Inside a robot's wrist this axle tilts the tool: a bevel ring gear drives it, and it turns the tilt body. A second gear train idles round its other end. Positions are along the axle from the wrist's middle plane.

- Ends: ball bearings with a 10 mm bore, from 44.5 to 52.5 mm on both sides, each with a shim of about 0.5 mm inboard.
- Tilt body: 13 mm bore from −10 to 21 mm, with a keyway for a 5 × 5 × 22 key.
- Ring gear: its body lies outward of its seat at 38.5 mm, which is the floor of a shallow recess 38.5 mm in diameter. Its teeth face the middle and reach back to 36 mm, outside a 40 mm circle, and their pinion comes to 20 mm from the axle's centre line. The gear has an 18 mm bore, six M4 threads on a 29 mm circle, screwed from the middle side.
- Idling sleeve: three needle cages, 12 mm inside, between −11.5 and −42.5 mm.
- Torque from gear to tilt body: 20 N m rated, 40 N m peak, reversing.
- Greased for life; 500 a year.

Needles roll directly on the axle, so that stretch must be as hard as a bearing ring. That decides 16MnCr5, case-hardened and ground. It also saves an inner ring, for which a 12 mm journal has no room.

The diameters rise from the needle end: 10, 12, then 13.04 mm in the tilt body. The axle therefore enters from the gear side, and its 21 mm shoulder stops against the body at 21 mm. The press fit centres it and the key carries the torque. At peak that is 40 / 0.0065 = 6.2 kN on 17 × 2 mm of key flank, or about 180 MPa.

A flange of 38 mm, 6 mm thick, carries the ring gear. An 18 mm spigot centres the gear, and six clearance holes pass its screws. Both end shoulders stand at 44 mm, which leaves 0.5 mm before each bearing for the shims.

All of it is round about one axis, so it is turned from bar. Only keyway and holes need a mill.

The model, in CadQuery:

```python
"""Tilt axle."""

import math
import cadquery as cq

PRESS = 0.02
CLEARANCE = {3: 3.4, 4: 4.5, 5: 5.5, 6: 6.6, 8: 9, 10: 11, 12: 13.5, 16: 18}
SHIM = 0.5  # shims are picked at fitting, in steps of 0.02, and drawn at their mean thickness

TILT_HALF = 21
SIDE_BEARING = 44.5
CROWN_FLANGE = (38, 32.5, 38.5)
KEY = 5
AXLE_KEY = (22, 6, 3.5)  # length, at, floor: from the axis to the bottom of the keyway in the shaft
AXLE_SHOULDER = SIDE_BEARING - SHIM  # the shims at both ends set the crown wheel's mesh and take out the end play
AXLE = [
    (10, -52.5, -AXLE_SHOULDER),
    (12, -AXLE_SHOULDER, -9),
    (13 + 2 * PRESS, -9, TILT_HALF),
    (21, TILT_HALF, 32.5),
    CROWN_FLANGE,
    (18 + PRESS, 38.5, 42.5),
    (16, 42.5, AXLE_SHOULDER),
    (10, AXLE_SHOULDER, 52.5),
]


def contour(steps, edge):
    """(radius, z) along a row of diameters, with a chamfer on each outside corner."""
    points = []
    for k, (d, z0, z1) in enumerate(steps):
        before, after = ((d - steps[j][0]) / 2 if 0 <= j < len(steps) else math.inf for j in (k - 1, k + 1))
        points += [(d / 2 - edge, z0), (d / 2, z0 + edge)] if before > edge else [(d / 2, z0)]
        points += [(d / 2, z1 - edge), (d / 2 - edge, z1)] if after > edge else [(d / 2, z1)]
    return points


axle = (
    cq.Workplane("XZ")
    .polyline([(0, AXLE[0][1]), *contour(AXLE, edge=0.3), (0, AXLE[-1][2])])
    .close()
    .revolve(360, (0, 0, 0), (0, 1, 0))
)

# DIN 6885 A
length, at, floor = AXLE_KEY
key = (
    cq.Workplane("YZ")
    .workplane(offset=floor)
    .center(0, at)
    .slot2D(length, KEY, 90)
    .extrude(KEY)
)

crown_holes = (
    cq.Workplane("XY")
    .workplane(offset=CROWN_FLANGE[1])
    .polarArray(14.5, 0, 360, 6)
    .circle(CLEARANCE[4] / 2)
    .extrude(CROWN_FLANGE[2] - CROWN_FLANGE[1])
)

result = axle.cut(key).cut(crown_holes)
```
